Tread for a robot's drive wheel, 600 a year. The finished wheel must be 150 mm across.

You get a turned aluminium hub: rim 136 mm across and 36 wide, knurled, with chamfers of 0.5 mm at both edges. Two grooves run round it, each 5 mm wide and 2 deep. They start 10 and 21 mm from the inner edge.

The wheel runs on smooth, dry concrete at up to 1.2 m/s and turns on the spot many times an hour. It carries 1.2 kN, with 0.72 kN sideways, and passes 60 N m. It should grip well and last without being reglued.

A separate ring could creep on the hub under 60 N m, so the tread is moulded straight onto it. I choose TPU: it resists the scrubbing of turns on the spot, and it can be injected with the hub laid in the mould.

The tread is 7 mm thick on the 136 mm rim. It fills both grooves, so sideways force meets solid rings 5 mm wide and doesn't peel an edge. At the rim 60 N m is 880 N, spread over pi x 136 x 35 = 15,000 mm². That is 0.06 MPa of shear, which the knurl carries easily.

The width is 35 mm. The tread ends where the hub's chamfers begin, so the mould can close on clean metal. The outer corners have a radius of 4 mm, which leaves 27 mm of flat tread and no sharp edge to tear in a turn.

The part in OpenSCAD (millimetres):

```openscad
// Tyre. Its axis is z, which counts from the robot's middle outward: the hub's inner edge lies at z = 184.

$fn = 192;

eps = 0.01;
LEAD_IN = 0.5;
WHEEL_D = 150;
TYRE_IN = 184;
TYRE_OUT = 220;
RIM_D = 136;
TYRE_GROOVES = [for (z = [194, 205]) [RIM_D - 4, 5, z]];  // in the knurled rim, filled by the tread: diameter, width, z
TREAD_R = 4;  // rounding of the tread's outer edges
ARC_STEP = 3.75;


function arc(centre, r, from, to) =
    [for (a = [from : ARC_STEP : to]) centre + r * [cos(a), sin(a)]];


module tread_profile() {
    z0 = TYRE_IN + LEAD_IN;
    z1 = TYRE_OUT - LEAD_IN;
    x = WHEEL_D / 2 - TREAD_R;
    polygon(concat(
        [[RIM_D / 2, z0]],
        arc([x, z0 + TREAD_R], TREAD_R, -90, 0),
        arc([x, z1 - TREAD_R], TREAD_R, 0, 90),
        [[RIM_D / 2, z1]]
    ));
}


module groove_profile(d, width, z) {
    translate([d / 2, z])
        square([(RIM_D - d) / 2 + eps, width]);
}


module tyre() {
    rotate_extrude()
        union() {
            tread_profile();
            for (g = TYRE_GROOVES)
                groove_profile(g[0], g[1], g[2]);
        }
}


tyre();
```
